Between the hard tread and the hard hub of a castor wheel, we want a layer that takes out rattle and shock and still holds the two together.

From the wheel's middle plane: the hub's rim is 53 mm across and reaches 15.5 mm to each side, where it ends in a collar of 50 mm bore. Twelve keys stand 3 mm out of it. The tread's bore is 86 mm and 36 mm wide, with a groove 6 mm wide and 3 mm deep round its middle. Each side also has to hold a snap-in end cap, with a 48.8 mm skirt and a barb 49.8 mm across whose back lies 15.5 mm from the middle.

It carries 1,570 N rolling and 3,140 N standing, from -10 to +40 C. Make 100,000 a year.

Shock calls for an elastic layer that springs back, so I use natural rubber, cured in place between the primed hub and tread. They form most of its mould, and the bond carries the load. The rubber also fills the tread's groove and closes round the hub's keys, so neither ring can slide off sideways if the bond weakens.

The layer is 16.5 mm thick. At 3,140 N it sees 3,140 / (53 x 31) = 1.9 MPa over the hub's rim.

Rubber hardly compresses, so it needs somewhere to go. A groove 4 mm wide and 3 mm deep, with a round bottom, runs round each face at 34 mm radius and lets it bulge.

At each inner edge the rubber reaches 0.5 mm inside the hub's collar, to a 49 mm opening. This lip catches the end cap's barb by 0.4 mm. It stretches only 0.5 / 24.5 = 2% when the mould strips.

The model, in FreeCAD:

```python
"""Damping ring."""

from math import radians, tan
import FreeCAD as App
import Part
from FreeCAD import Vector

WHEEL_W = 36
DRAFT = 0.75
SIDE = WHEEL_W / 2
TREAD_BORE_R = 43
GROOVE_R, GROOVE_W, GROOVE_DEPTH = 34, 4, 3
LOCK_W, LOCK_DEPTH = 6, 3  # a groove in the tread's bore, which the rubber fills
CAP_R = 24.5
BARB_Z = 15.5
BARB_H = 0.5
BARB_BACK = 0.15
HUB_R = 26.5
RIM_R, RIM_Z = CAP_R + BARB_H, BARB_Z  # a plain collar on each side of the rim centres the cap by its barb
KEYS, KEY_L, KEY_W, KEY_H = 12, 6, 3, 3

O, Z = Vector(0, 0, 0), Vector(0, 0, 1)

lean = tan(radians(DRAFT)) * RIM_Z
half = [
    (HUB_R + lean, 0), (HUB_R, RIM_Z), (RIM_R, RIM_Z), (CAP_R, RIM_Z + BARB_BACK),
    (CAP_R, SIDE), (TREAD_BORE_R, SIDE), (TREAD_BORE_R, LOCK_W / 2),
    (TREAD_BORE_R + LOCK_DEPTH, LOCK_W / 2),
]
outline = half + [(r, -z) for r, z in reversed(half[1:])] + half[:1]
profile = Part.makePolygon([Vector(r, 0, z) for r, z in outline])
ring = Part.Face(profile).revolve(O, Z, 360)

r_in, r_out = GROOVE_R - GROOVE_W / 2, GROOVE_R + GROOVE_W / 2
floor_z = SIDE - GROOVE_DEPTH
wall_z = floor_z + GROOVE_W / 2
top_z = SIDE + GROOVE_DEPTH
groove_floor = Part.Arc(
    Vector(r_in, 0, wall_z), Vector(GROOVE_R, 0, floor_z), Vector(r_out, 0, wall_z)
).toShape()
groove_walls = Part.makePolygon([
    Vector(r_out, 0, wall_z), Vector(r_out, 0, top_z),
    Vector(r_in, 0, top_z), Vector(r_in, 0, wall_z),
])
groove = Part.Face(Part.Wire([groove_floor] + groove_walls.Edges)).revolve(O, Z, 360)
grooves = [groove, groove.mirror(O, Z)]

# keys that lock the rubber
key = Part.makeBox(2 * KEY_H, KEY_L, KEY_W, Vector(HUB_R - KEY_H, -KEY_L / 2, -KEY_W / 2))
key = key.makeFillet(1, [e for e in key.Edges if e.BoundBox.ZLength > KEY_W / 2])
keys = [key.rotated(O, Z, i * 360 / KEYS) for i in range(KEYS)]

result = ring.cut(grooves).cut(keys)
Part.show(result)
```
